A delivery robot watches the space ahead with two depth cameras behind clear glass, one tilted 15° up from a floor plate, the other 15° down from under a shelf. This part holds either of them. The camera is 90 × 25 × 25 mm, weighs 75 g, and has two M3 threads in its back, 45 mm apart. The middle of its back must stand 18 mm off the mounting surface. M4 threads in that surface lie 19 mm behind this point, 56 mm apart. The tilt has to stay put while the robot rolls over floor joints. Reflections behind the glass would disturb the picture. Make 4,000 a year.

Both cameras need the same angle, one mirrored in height, so a single symmetrical angle bracket serves both: upright on the floor, upside down under the shelf.

I laser cut it from 2 mm DC01 and make one bend. That bend sets the 15° tilt, so there is nothing to adjust or to slip. The weight is trivial. The sheet is there for stiffness, and a width of 72 mm leaves nearly 6 mm of metal outside the foot's holes.

The face carries two 3.4 mm holes, 45 mm apart and 18 mm up. At that height the camera's lower edge clears the mounting surface by about 6 mm. The foot runs backward, away from the view, with two 4.5 mm holes. The camera is screwed on from behind first, then the foot is screwed down. Black powder coating keeps reflections off the glass.

The part in OpenSCAD (millimetres):

```openscad
// Camera bracket. Its foot lies on z = 0, and its face leans back from y = 0.

$fn = 96;

CAMERA_RISE = 18;
CAMERA_TILT = 15;

CLEAR_3 = 3.4;  // clearance holes
CLEAR_4 = 4.5;
CAMERA_FOOT = 24;
CAMERA_FOOT_X = 28;
CAMERA_HOLE_X = 22.5;

t = 2;            // sheet
bend_radius = 2;  // inside the bend
width = 72;

// the corner of the sheet's middle line, and the end of its face
corner = [tan(CAMERA_TILT) + 1 / cos(CAMERA_TILT), t / 2];
tip = polar(CAMERA_RISE + 9, 90 - CAMERA_TILT, corner);

function polar(radius, angle, about = [0, 0]) =
    about + radius * [cos(angle), sin(angle)];

// The section of the bent sheet: y to the right, z up.
module bent() {
    turn = 90 + CAMERA_TILT;
    steps = 28;
    centre = corner + (bend_radius + t / 2) * [tan(turn / 2), 1];
    polygon(concat(
        [[CAMERA_FOOT + 8, 0]],
        [for (k = [0:steps]) polar(bend_radius + t, -90 - turn * k / steps, centre)],
        [polar(t / 2, -90 - turn, tip), polar(t / 2, 90 - turn, tip)],
        [for (k = [steps:-1:0]) polar(bend_radius, -90 - turn * k / steps, centre)],
        [[CAMERA_FOOT + 8, t]]
    ));
}

// The hole under a screw or in line with it.
module hole(d, depth = 12) {
    translate([0, 0, -depth])
        cylinder(d = d, h = depth + 0.5);
}

// The camera's seat on its bracket, z out of the face.
module camera_seat() {
    translate([0, CAMERA_RISE * tan(CAMERA_TILT), CAMERA_RISE])
        rotate([90 - CAMERA_TILT, 0, 0])
            children();
}

difference() {
    rotate([90, 0, 90])
        linear_extrude(width, center = true)
            bent();

    for (s = [-1, 1]) {
        translate([s * CAMERA_FOOT_X, CAMERA_FOOT, t])
            hole(CLEAR_4, 3);
        camera_seat()
            translate([s * CAMERA_HOLE_X, 0, -t])
                rotate([180, 0, 0])
                    hole(CLEAR_3, 3);
    }
}
```
